Design the bare circuit board, outline and holes, for a palm-sized quadcopter that takes 3 A from one cell. Datum: board centre, axes along the hole square; the nose points to (-, -). Millimetres.

- Four posts at (±12.75, ±12.75) take 1.4 screws with 2.7 heads.
- Two locating pegs: 1.4 diameter at (1.34, -11.81) and 1.0 at (-11.67, 1.20).
- The board drops in from above between four duct lips of 18.6 radius, centred 33.2 from the datum on ±X and ±Y. Its corners lie in gaps in the webs between the ducts, 5.6 wide at the two side corners and 9.6 at nose and tail. Just beyond, 20.25 from the datum, stand the canopy's lugs at the side corners and the slot for its key at the tail.
- A battery bay runs below along the nose-to-tail diagonal, 9.4 to each side of it. Four two-pin motor sockets, 4.25 x 3.2, hang outside it, with 0.35 pins at 1.25 pitch, in a row 0.45 off the socket's middle.
- Two AWG 24 power leads arrive at the tail corner; a thin antenna wire starts near the nose.
- It must fit one way only, and weigh little.
- 200,000 a year.

The lips leave 33.2 - 18.6 = 14.6 mm from the centre to each side. A 27.8 mm square reaches 13.9 mm and drops in with 0.7 mm to spare. Etched and routed FR4, 0.8 mm thick, keeps it light.

The screw holes are 1.7 mm. A plain corner would leave little material round them, so each gets an ear of 2 mm radius, which leaves 1.15 mm, blended into the sides by 1 mm fillets. The ears reach 18.03 + 2 = 20.03 mm from the centre, 0.2 mm short of the lugs and the key's slot, and pass the narrower gaps with 0.6 mm to spare on each side.

The peg holes are 1.6 and 1.2 mm, 0.2 mm over their pegs. Turned to another corner, the board misses the pegs; upside down, the large peg meets the small hole.

Each side corner takes two motor sockets, one along each edge, centred 11.6 mm out and 6.6 mm along. That keeps them outside the bay, where plugs can reach them from below. Their pin holes are 0.5 mm, in rows 11.15 mm out for the front left and rear right motors and 12.05 mm out for the other two, whose sockets face the other way. Two 1 mm holes near the tail corner take the power leads, and a 0.6 mm hole near the nose takes the antenna.

CAD program (CadQuery, mm):

```python
"""Control board, drawn about its centre with its underside on z = 0. ROTORS and PEGS are in the craft's axes, nose to -y, in which the board lies turned 45 degrees anticlockwise."""

import math
import cadquery as cq

PITCH = 47
ROTORS = {
    "front left": (-PITCH / 2, -PITCH / 2, 1, -7),
    "front right": (PITCH / 2, -PITCH / 2, -1, 27),
    "rear right": (PITCH / 2, PITCH / 2, 1, 18),
    "rear left": (-PITCH / 2, PITCH / 2, -1, -3),
}
HOLE_SQUARE, BOARD_TURN = 25.5, 45  # the 25.5 mm flight-controller pattern
PEGS = ((9.3, -7.4, 1.4), (-9.1, -7.4, 1))
PEG_PLAY = 0.2
BOARD_SIDE, BOARD_T, EAR_R, BOARD_HOLE = 27.8, 0.8, 2, 1.7
HEADER_OUT, HEADER_ALONG = 11.6, 6.6  # the middle of each motor's socket under the board: toward its rotor, and along that edge toward the side corner
POWER_PADS, ANTENNA_PAD, ANTENNA_HOLE, POWER_HOLE = ((9.3, 7.5), (7.5, 9.3)), (-9.9, -9.9), 0.6, 1
HEADER_PITCH = 1.25
PIN_ROW = 0.45
TAIL_HOLE = 0.5


def turned(x, y, angle):
    """A point turned anticlockwise about the origin, in degrees."""
    a = math.radians(angle)
    return x * math.cos(a) - y * math.sin(a), x * math.sin(a) + y * math.cos(a)


def edge_angle(rotor):
    """The way from the board's middle to the edge that faces a rotor, in the board's coordinates."""
    x, y, _, _ = ROTORS[rotor]
    return round(math.degrees(math.atan2(y, x))) - BOARD_TURN


def header_pins(rotor):
    """Plus and minus pin of a motor's socket, in the board's coordinates."""
    hand = ROTORS[rotor][2]
    return [turned(HEADER_OUT - hand * PIN_ROW, -hand * (HEADER_ALONG + way * HEADER_PITCH / 2), edge_angle(rotor)) for way in (1, -1)]


def peg_holes():
    """Place and diameter of the holes for the frame's pegs, in the board's coordinates."""
    return [(turned(x, y, -BOARD_TURN), diameter + PEG_PLAY) for x, y, diameter in PEGS]


corners = cq.Workplane("XY").rarray(HOLE_SQUARE, HOLE_SQUARE, 2, 2)

board = (
    cq.Workplane("XY")
    .box(BOARD_SIDE, BOARD_SIDE, BOARD_T, centered=(True, True, False))
    .union(corners.circle(EAR_R).extrude(BOARD_T))
    .edges("|Z")
    .filter(lambda e: min(abs(e.Center().x), abs(e.Center().y)) < HOLE_SQUARE / 2 - 1)
    .fillet(1)
    .cut(corners.circle(BOARD_HOLE / 2).extrude(BOARD_T))
)

for at, diameter in (*peg_holes(), (ANTENNA_PAD, ANTENNA_HOLE), *[(at, POWER_HOLE) for at in POWER_PADS], *[(at, TAIL_HOLE) for rotor in ROTORS for at in header_pins(rotor)]):
    board = board.cut(cq.Workplane("XY").moveTo(*at).circle(diameter / 2).extrude(BOARD_T))

result = board
```
